At the top of a scope-moving linkage, one short link stays level and carries the ball on which the whole boom stands. Design that link.

1. Two pivot pins, 46 mm apart, enter from the front face. Each has an 8 mm pilot, 8 mm long, to be bonded, and an M5 thread beyond it that draws it home.
2. The ball stud stands upright midway between the pins, its axis 10 mm behind the front face. Its plain 12 mm shank ends 7 mm below the pins' centreline. It is bonded, and the bond must be able to vent.
3. A 5 x 20 mm cross pin stops the stud from turning.
4. The ball's centre is 29 mm above the pins' centreline.
5. The boom bends the stud with up to 31 N m.
6. Steam at 134 °C.
7. Five a year.

The boom's 31 N m enters through a 12 mm shank. I seat it 17 mm deep. The edge pressure is then about 6 x 31,000 / (12 x 17²) = 54 MPa, modest for 304 stainless.

The pivot pins govern this piece. When the boom reaches forward, the same 31 N m leaves the link by bending them. If they share it evenly, each 8 mm pilot has about 6 x 15,500 / (8 x 8²) = 182 MPa at its edge, close to the 205 MPa or so at which annealed 304 yields. But one pin carries two of the linkage's bars and the other only one. If the first takes two thirds, its pilot has about 6 x 20,700 / (8 x 8²) = 243 MPa at its edge, and annealed 304 yields there. So the link must be made of 420 stainless, tempered to a yield of 600 MPa. The pins must still be drawn tight on their shoulders, which relieves the edges.

The link is a plain round-ended bar, 66 mm long and 20 mm high, milled from flat stock. It is 20 mm thick as well, so the stud sits in the middle with 4 mm of wall in front and behind. The seat stops 3 mm above the lower edge, and a 4 mm hole through that floor lets air and surplus adhesive out.

The cross pin's hole runs through the full thickness on the pins' centreline, slightly under 5 mm for a press fit. The pivot seats have an 8 mm pilot for bending, and their M5 threads run through to the back. The bar is stood on edge for the stud's seat, which has a small lead-in, as the pivot seats do.

The part in CadQuery (millimetres):

```python
"""Top coupler. The ball stud is bonded in a deep, vented seat, which takes its bending; a cross pin takes its torque.
The origin is on one pivot pin's axis, at the back face; y is up and z points to the front."""

import cadquery as cq

EDGE = 0.3  # lead-in of turned ends, bores and seats
GRIP_FIT = 0.02  # a seat for a pin or key is this much under size
SHAFT_SPACING = 46
EYE_D = 20
PIN_D = 8
PIN_PILOT = 8
PIN_THREAD = 5
TOP_COUPLER_T = 20
NECK_D = 12
STUD_SEAT_L = 17
STUD_VENT_D = 4
STUD_PIN_D = 5

FRONT = cq.Workplane("XY", origin=(0, 0, TOP_COUPLER_T))
STUD_SEAT = cq.Workplane("ZX", origin=(SHAFT_SPACING / 2, EYE_D / 2, TOP_COUPLER_T / 2))

coupler = (
    cq.Workplane("XY")
    .center(SHAFT_SPACING / 2, 0)
    .slot2D(SHAFT_SPACING + EYE_D, EYE_D)
    .extrude(TOP_COUPLER_T)
)

# The pilot, in which a pivot pin is bonded and which takes its bending, and the thread that draws it home.
coupler = (
    coupler.copyWorkplane(FRONT)
    .pushPoints([(0, 0), (SHAFT_SPACING, 0)])
    .cboreHole(PIN_THREAD, PIN_D, PIN_PILOT)
    .faces(">Z")
    .edges(cq.selectors.RadiusNthSelector(0))
    .chamfer(EDGE)
)

coupler = (
    coupler.copyWorkplane(STUD_SEAT)
    .cboreHole(STUD_VENT_D, NECK_D, STUD_SEAT_L)
    .faces(">Y")
    .edges("%CIRCLE")
    .chamfer(EDGE)
)

coupler = (
    coupler.copyWorkplane(FRONT)
    .pushPoints([(SHAFT_SPACING / 2, 0)])
    .hole(STUD_PIN_D - GRIP_FIT)
)

result = coupler
```
